- Carries a steered, undriven front wheel on two tapered roller bearings. All distances are from the hub's inboard face.
- Bearings: 30 × 62 × 17.25 mm, the backs of their cones at 10 and 60 mm, facing outward.
- Wheel disc: 6 mm steel with a 108.4 mm bore, its inboard face at 52 mm. It is to be welded on.
- The wheel's mid-plane lies at 38.5 mm.
- A lip seal 62 mm across and 7 mm wide closes the inboard end. A rubber cap for a 62 mm bore, with a flange 68.5 mm across, closes the outboard end.
- Worst wheel load: 12.6 kN, with the machine close to tipping.
- Indoor floors, some dust and wash water.
- 4,000 a year.

One bore size does most of the work. Both bearing cups, the seal and the cap want 62 mm, so the hub is bored to 61.98 mm from each end and the cups press in 0.02 mm tight. Between them stays a 54 mm land, from 27.25 to 42.75 mm. Its two shoulders, 4 mm high, take the cups' thrust. The wheel's mid-plane falls between the bearings, so they share the load. Before they are pressed in, the seal is 62.25 mm across and the cap 62.5 mm, so sharp mouths to the bore would shave them both. Each mouth therefore has a lead-in, 1 mm long at 20°, that opens it to 62.7 mm.

Outside, the hub is 108 mm in diameter, which lets the disc slip on with 0.4 mm for welding. The last 8 mm of its 74 mm length steps down to 76 mm, still wider than the cap's flange.

Mild steel S235 turns and welds well. The disc's weld lies over the outboard cup's seat, and its shrinkage can exceed the 0.02 mm of the press fit. So the seats are first bored 0.5 mm small, and finished to 61.98 mm only after the disc is welded on. The 23 mm wall helps to keep them round, but that has to be checked after welding.

The model, in CadQuery:

```python
"""Front hub."""

import cadquery as cq

HUB_D = 108
HUB_L = 74
HUB_NOSE_D = 76
HUB_NOSE_L = 8
BEARING_OD = 62
BEARING_W = 17.25
BEARINGS_AT = (10, 60)
LEAD_L = 1  # lead-in at each mouth of the bore, for the seal and the cap
LEAD_R = 0.364  # 20 degrees over that length


def turned(*corners):
    """Revolved about z, from corners (radius, z)."""
    return cq.Workplane("XZ").polyline(corners).close().revolve(360, (0, 0, 0), (0, 1, 0))


def hub_outside():
    r, nose, step = HUB_D / 2, HUB_NOSE_D / 2, HUB_L - HUB_NOSE_L
    return (r - 1, 0), (r, 1), (r, step - 1), (r - 1, step), (nose, step), (nose, HUB_L - 1), (nose - 1, HUB_L)


seat, (a, b) = BEARING_OD / 2 - 0.01, (BEARINGS_AT[0] + BEARING_W, BEARINGS_AT[1] - BEARING_W)

mouth = seat + LEAD_R

result = turned(*hub_outside(), (mouth, HUB_L), (seat, HUB_L - LEAD_L), (seat, b), (seat - 4, b),
                (seat - 4, a), (seat, a), (seat, LEAD_L), (mouth, 0))
```
